This is the driving half of a screwdriver's shut-off clutch. Take the rear thrust race, 11.8 mm across, as datum and measure forward. The drive shaft has a 4.4 mm square with 1 mm corner radii up to 2.9 mm, and is 3.95 mm round ahead of that. A circlip on it, 8.7 mm across its lugs, has its rear face at 3.0 mm and hands over up to 60 N of push on the bit. Two 3.5 mm balls, opposite each other on a 5.5 mm radius, are pressed rearward with up to 68 N in all. They must be carried round in either direction until the torque reaches about 0.6 N m, then rise 1 mm and pass over. Their holder's rear face is at 4.6 mm, and the housing bore is 17 mm. The clutch runs in grease and trips with every screw; build 4,000 a year.

The flank angle sets the torque. With friction of 0.14 at flank and ball pocket, 45° gives 68 N × 5.5 mm × 1.63 = 610 N mm, as asked, and the same both ways.

Two curved tracks, 1 mm deep with a 2 mm floor, leave two lobes between their ends. The ends are hollow, so they wrap partly round the ball and spread its pressure. Foot and crest are rounded to 1.5 mm: less than the ball's 1.75 mm, so the ball still rests on floor and straight flank, and a 3 mm ball mill can cut the foot.

The body is 16.6 mm across and 4.5 mm thick, which leaves 0.1 mm to the holder. An 8.8 mm recess lets the circlip seat at 3.0 mm, and a broached 4.5 mm square takes the drive. Small, repeated ball contacts call for a hard skin: 16MnCr5, case-hardened 0.4 mm deep, with the rear face ground for the thrust race.

CAD program (CadQuery, mm):

```python
"""Cam. z points rearward from the track floors; the face on the rear thrust race is at z = 3.5."""

import math
import cadquery as cq

BALL_R = 5.5
CAM_D, CAM_T, CAM_RECESS, CAM_RECESS_L = 16.6, 3.5, 8.8, 1.5
LIFT, TRACK_W, CREST, LOBE_R = 1, 2, 1.5, 1.5  # two ball tracks; their hollow 45 degree ends, rounded at foot and crest, are the lobes
SQUARE = 4.5
SQUARE_R = 1
TRACK_END = math.asin((CREST / 2 + LIFT + TRACK_W / 2) / BALL_R)  # from the middle of a lobe


def rod(d, z0, z1):
    """A cylinder along z."""
    return cq.Workplane("XY", origin=(0, 0, z0)).circle(d / 2).extrude(z1 - z0)


half_w = TRACK_W / 2 + LIFT
outer, inner = BALL_R + half_w, BALL_R - half_w
c, s = math.cos(TRACK_END), math.sin(TRACK_END)
tip_x, tip_y = BALL_R * c + half_w * s, BALL_R * s - half_w * c

track = (
    cq.Workplane("XY", origin=(0, 0, -LIFT))
    .moveTo(outer * c, outer * s)
    .threePointArc((0, outer), (-outer * c, outer * s))
    .threePointArc((-tip_x, tip_y), (-inner * c, inner * s))
    .threePointArc((0, inner), (inner * c, inner * s))
    .threePointArc((tip_x, tip_y), (outer * c, outer * s))
    .close()
    .extrude(LIFT, taper=45)
)

square = cq.Workplane("XY").rect(SQUARE, SQUARE).extrude(CAM_T).edges("|Z").fillet(SQUARE_R)

result = (
    rod(CAM_D, -LIFT, CAM_T)
    .cut(track)
    .cut(track.rotate((0, 0, 0), (0, 0, 1), 180))
    .faces("%CONE")
    .edges("%CIRCLE")
    .fillet(LOBE_R)
    .cut(rod(CAM_RECESS, -LIFT, CAM_RECESS_L - LIFT))
    .cut(square)
)
```
